Between the drive shaft and the rotor of a chromatography valve sits a short coupling piece, which passes on 0.8 Nm through 36 degrees, a million times, in an oven at up to 150 °C. With distances counted toward the rotor from the axis of a 2.5 m6 cross pin that it carries, it lies in an 8 mm hole in the shaft, whose floor is at -4.9 mm and whose fork, 2.56 mm wide, turns the pin, and in an 8 mm bore of the valve body from 2.5 to 6.3 mm. The rotor's tab, 2.4 mm thick and 4.8 wide, with 0.3 mm chamfers where its flats meet its end and 0.5 mm radii where they meet the rotor's shoulder, stands across the pin, 0.25 mm off centre toward the pin's shorter end; it reaches back to 3.3 mm, its shoulder lies at 6.8 mm, and wear lets both come 0.8 mm closer. We need 2,000 a year.

Heat, fatigue and a press fit point to a strong stainless steel, so the driver is turned from 420 bar, quenched and tempered to QT800, with a yield of 600 MPa.

It is 7.8 mm across, which leaves 0.2 mm in both bores. Pin and slot cross at right angles, so the piece can float both ways and take up an offset between shaft and rotor.

The front ends at 6.0 mm, just where the worn rotor's shoulder arrives. The rear stops 0.6 mm short of the shaft's floor. That makes it 10.3 mm long.

The slot is 2.5 mm wide and 3.9 deep, so the tab still has 0.4 mm beneath it after full wear. It lies 0.25 mm off centre like the tab, and a rotor turned by half a turn will not seat. Its floor has 0.7 mm root radii, since the cheeks are bent at every switch. After full wear they end where the tab's flats begin; radii of 1 mm would clear the tab's chamfered edges by only 0.004 mm when centred, and touch them once the tab leans on a cheek. The lead-in on the slot's lips is 0.5 mm, like the radii at the tab's root: once the tab leans on a cheek, a lead-in of 0.3 mm would meet them 0.2 mm before full wear.

The pin's hole is reamed to 2.48 mm for a press fit, with a countersink where the pin enters.

CAD program (CadQuery, mm):

```python
"""Driver.

Z runs toward the rotor from the driver's rear face, 4.3 mm behind the pin's axis; X runs along the pin, toward its longer end.
Names that end in _X are stations along the drive line, counted from the front face of the actuator's housing."""

import cadquery as cq

BREAK = 0.3
LEAD_IN = 0.5  # on the slot's lips, as large as the radii at the tab's root
PRESS = 0.02
STEM_HOLE_D = 8
FLANGE_X = 42.7
FLANGE_L = 9.6
VALVE_X = FLANGE_X + FLANGE_L
PORT_Z = 6.6
DRIVER_BORE = STEM_HOLE_D
PIN_X = 49.8
PIN_D = 2.5
PIN_HOLE_D, PIN_SINK_D = PIN_D - PRESS, 3.2  # reamed; the m6 pin is 0.012 to 0.028 tight in it
DRIVER_X, DRIVER_D = 45.5, DRIVER_BORE - 0.2
ROTOR_X = VALVE_X + PORT_Z
TAB_END = -5.8
TAB_T = 2.4
TAB_L = 3.5
TAB_OFF = -0.25
FOLLOW_UP = 0.8  # wear lets the rotor come so much closer before it meets the driver
DRIVER_L = ROTOR_X + TAB_END + TAB_L - FOLLOW_UP - DRIVER_X
SLOT_W, SLOT_L, SLOT_R = TAB_T + 0.1, TAB_L + 0.4, 0.7  # the slot lies across the pin, so that the driver floats both ways; its root radii end where the worn tab's flats begin


def slot_cutter(middle, top, width, depth, root_r, reach):
    """A slot across a shaft's end, with a lead-in on both lips."""
    flank = [(width / 2, top - depth), (width / 2, top - LEAD_IN), (width / 2 + LEAD_IN, top)]
    outline = [(middle + x, z) for x, z in flank] + [(middle - x, z) for x, z in flank[::-1]]
    return (
        cq.Workplane("XZ")
        .polyline(outline)
        .close()
        .extrude(reach, both=True)
        .faces("<Z")
        .edges("|Y")
        .fillet(root_r)
    )


driver = (
    cq.Workplane("XY")
    .circle(DRIVER_D / 2)
    .extrude(DRIVER_L)
    .faces("<Z or >Z")
    .chamfer(BREAK)
    .cut(slot_cutter(TAB_OFF, DRIVER_L, SLOT_W, SLOT_L, SLOT_R, DRIVER_D))
    .copyWorkplane(cq.Workplane("YZ", origin=(DRIVER_D / 2, 0, 0)))
    .pushPoints([(0, PIN_X - DRIVER_X)])
    .cskHole(PIN_HOLE_D, PIN_SINK_D, 90)
)

result = driver
```
